The last pinion in a waterproof servo drives the output wheel and takes the highest tooth load in the train: 205 N at stall, at up to 200 rpm, in grease.

Heights are from the case's underside. The output wheel has 26 teeth, module 0.6, 25°, profile shift -0.12, and lies between z=30.2 and 34.6 at 10.8 mm centres. The pinion turns freely on a fixed, hardened pin 1.98 mm across. Below it, another gear on the same pin ends at z=30.35; above it, a bush face is at z=37.7.

It also carries its own driving wheel, which fills z=35.1 to 37.5 and brings in 0.67 N m. The wheel's hole can be made to suit. We need 50,000 a year.

Centres of 10.8 mm at module 0.6 leave ten teeth for the pinion. At 25°, ten teeth are undercut unless the profile is shifted out by about 0.11, so the 0.12 that matches the wheel just keeps the roots whole.

Case-hardening steel suits it: hard flanks against the output wheel, a hard bore on the pin, and a tough core. It is turned, reamed and hobbed from bar, then hardened. The 2.01 mm bore runs the full 7.1 mm length, which steadies the gear on its pin, and 1.3 mm of steel remains between bore and tooth roots.

One pass of the hob cuts the teeth from end to end. Over the 2.4 mm that carry the wheel, their tips are turned down from 7.34 to 6.2 mm. That leaves a shoulder for the wheel to stop against and a toothed stub to drive it. The pinion runs from z=30.4 to 37.5, so it has 0.05 mm below and 0.2 mm above.

CAD program (CadQuery, mm):

```python
"""Third pinion, drawn upside down: it stands on its stub, and z = 0 here is z = 37.5 in the case."""

import math
import cadquery as cq


def mesh(module, pinion, wheel, shift=0.4, angle=20):
    """The pinion's profile is shifted out, and the wheel's in by as much."""
    return (module, pinion, shift, angle), (module, wheel, -shift, angle)


OUTPUT_MESH = mesh(0.6, 10, 26, shift=0.12, angle=25)  # broad roots: 205 N at stall is 260 MPa in the output wheel's brass teeth
BACKLASH = 0.02  # off each tooth
PINION_BORE = 2.01  # as reamed: it closes a little when the wheel is pressed on
GEAR_EDGE = 0.1
GEAR_GAP = 0.5  # between faces of gears that overlap: more than both can float
FIRST_Z = 27
FIRST_FACE = 0.8
SECOND_FACE = 1.6
THIRD_FACE = 2.4
THIRD_STUB_D = 6.2
TRAIN_TOP_Z = 37.5
SECOND_Z = FIRST_Z + FIRST_FACE + GEAR_GAP
THIRD_PINION_Z = SECOND_Z + SECOND_FACE + GEAR_GAP


def tip_d(gear):
    module, teeth, shift, angle = gear
    return module * (teeth + 2 + 2 * shift)


def polar(r, angle):
    return r * math.cos(angle), r * math.sin(angle)


def half_tooth(gear, r, backlash):
    """Half the angle that an involute tooth covers at radius r."""
    module, teeth, shift, angle = gear
    a = math.radians(angle)
    here = math.acos(min(1, module * teeth / 2 * math.cos(a) / r))
    thickness = module * (math.pi / 2 + 2 * shift * math.tan(a)) - backlash
    return thickness / (module * teeth) + math.tan(a) - a - math.tan(here) + here


def tooth_gaps(gear, length, backlash=BACKLASH):
    """The gaps between involute teeth; one tooth points along +x."""
    module, teeth, shift, angle = gear
    root = module * (teeth / 2 - 1.25 + shift)
    out = tip_d(gear) / 2 + 0.05 * module
    start = module * teeth / 2 * math.cos(math.radians(angle))
    middle = (start + out) / 2

    def flank(r, side):
        return polar(r, side * (math.pi / teeth - half_tooth(gear, r, backlash)))

    gap = (
        cq.Workplane("XY")
        .moveTo(*flank(root, -1))
        .lineTo(*flank(start, -1))
        .threePointArc(flank(middle, -1), flank(out, -1))
        .lineTo(out + module, 0)
        .lineTo(*flank(out, 1))
        .threePointArc(flank(middle, 1), flank(start, 1))
        .lineTo(*flank(root, 1))
        .close()
        .extrude(length)
        .val()
    )
    return (
        cq.Workplane("XY")
        .polarArray(0, 180 / teeth, 360, teeth)
        .eachpoint(lambda loc: gap.moved(loc))
    )


THIRD_PINION = (OUTPUT_MESH[0], TRAIN_TOP_Z - THIRD_PINION_Z, THIRD_STUB_D, THIRD_FACE)


def pinion_section(gear, length, stub_d, stub_l):
    r, s, e = tip_d(gear) / 2, stub_d / 2, GEAR_EDGE
    return [(PINION_BORE / 2, 0), (s - e, 0), (s, 2 * e), (s, stub_l), (r, stub_l), (r, length - e), (r - e, length), (PINION_BORE / 2, length)]


blank = pinion_section(*THIRD_PINION)
gear = OUTPUT_MESH[0]

result = (
    cq.Workplane("XZ")
    .polyline(blank)
    .close()
    .revolve(360, (0, 0, 0), (0, 1, 0))
    .cut(tooth_gaps(gear, max(z for _, z in blank)))
)
```
